This piece joins a servo motor to the shoulder reducer of a palletizing robot and closes the reducer's grease room. Measured from the face of the reducer's 395 mm flange, a 320 mm spigot stands 6 mm proud, spur gears turn inside a 200 mm circle up to 14 mm out, and 24 M12 screws on a 366 mm circle pass through into the turret. The same screws hold the reducer's case, against 16,500 N m at peak. The motor's face must lie 78 mm out on the same axis; it has a 114.3 mm pilot 4.5 mm long, a 180 mm square flange and four M12 holes on a 200 mm circle. Its 50 mm input gear passes through the piece and runs in a 50 × 72 × 8 seal, and spent grease must have a way out. The motor lies level, weighs 32 kg and gives 96 N m at peak; 300 pieces are needed a year.

The piece steps from a 395 mm disc to a square pad for the motor, and both ends must run true to one axis. Turned from solid, a blank of some 70 kg would leave about 27 kg, so it is sand-cast in iron and turned in two chuckings.

The motor's torque and its overhung weight are small loads. The screw rim bears more, for its screws also hold the reducer: against 16,500 N m, at a friction of 0.15, each of the 24 must clamp with at least 25 kN. The rim is 23 mm thick and lies flat on the reducer's flange under the heads, so that it is only compressed. A 320 mm recess 7 mm deep takes the reducer's spigot, and a 220 mm room behind it clears the gears. The seal sits in a 72 mm bore against a shoulder with a 56 mm opening, which passes the 50 mm gear. At the motor's face, a step 2.4 mm deep around the pilot squeezes a 3 mm O-ring. The pad is 186 mm square at its foot and tapers by 1.2° so that the pattern draws. A 6 mm drilling leads grease to a G1/8 port outside the pad.

The model, in CadQuery:

```python
"""Motor flange, on the reducer's axis with the motor's side up.

z = 0 is the reducer's output face; the face of its 395 mm flange, from which the brief measures, lies at z = 112.
"""

import cadquery as cq

DRAFT, STOCK = 1.2, 3
PILOT, BOLTS = 114.3, 200  # the motor's
GREASE_BORE = 6
START, MOTOR_FACE, MOTOR_PAD = 112, 190, 186
O_RING_STEP = 2.4
EDGE = 0.5
G_EIGHTH, G_PITCH = 9.73, 0.907  # ISO 228 G1/8


def spun(profile):
    """A body of revolution about z from its half section (r, z)."""
    return cq.Workplane("XZ").polyline(profile).close().revolve(360, (0, 0), (0, 1))


def drill_point(d):
    """Twist drills end in 118 degrees."""
    return 0.3 * d


def tapped(d, depth, pitch):
    """The tool for a tapped hole with its mouth on z = 0."""
    core, full = round(d - pitch + 0.001, 1), depth + 3 * pitch
    return spun([
        (0, STOCK), (d / 2, STOCK), (d / 2, -depth),
        (core / 2, -depth), (core / 2, -full), (0, -full - drill_point(core)),
    ])


outside = spun([
    (0, START),
    (197.5 - EDGE, START), (197.5, START + EDGE), (197.5, 135 - EDGE), (197.5 - EDGE, 135),
    (150, 135), (150, 158 - EDGE), (150 - EDGE, 158),
    (132, 158), (132, 161 - EDGE), (132 - EDGE, 161),
    (0, 161),
])

motor_pad = (
    cq.Workplane("XY", origin=(0, 0, 160))
    .sketch().rect(MOTOR_PAD, MOTOR_PAD).vertices().fillet(18).finalize()
    .extrude(MOTOR_FACE - 160, taper=DRAFT)
)

pilot, relief = PILOT / 2, PILOT / 2 + 4
step = MOTOR_FACE - O_RING_STEP
inside = spun([
    (0, START),
    (160 + EDGE, START), (160, START + EDGE), (160, 119),
    (110 + EDGE, 119), (110, 119 + EDGE), (110, 145),
    (28 + EDGE, 145), (28, 145 + EDGE), (28, 165 - EDGE), (28 + EDGE, 165),
    (36, 165), (36, 185 - EDGE), (36 + EDGE, 185),
    (pilot, 185), (pilot, step - EDGE), (pilot + EDGE, step),
    (relief, step), (relief, MOTOR_FACE - EDGE), (relief + EDGE, MOTOR_FACE),
    (0, MOTOR_FACE),
])

flange_holes = (
    cq.Workplane("XY", origin=(0, 0, 135))
    .polarArray(366 / 2, 7.5, 360, 24)
    .circle(13.5 / 2)
    .extrude(-24)
)

tap = tapped(12, 24, 1.75).val()
flange_taps = (
    cq.Workplane("XY", origin=(0, 0, MOTOR_FACE))
    .polarArray(BOLTS / 2, 45, 360, 4)
    .eachpoint(lambda at: tap.moved(at))
)

port = tapped(G_EIGHTH, 10, G_PITCH).translate((0, 142, 158))  # grease out
way = cq.Workplane("XY", origin=(0, 142, 158)).circle(GREASE_BORE / 2).extrude(-41)

result = (
    outside.union(motor_pad)
    .cut(inside)
    .cut(flange_holes)
    .cut(flange_taps)
    .cut(port)
    .cut(way)
)
```
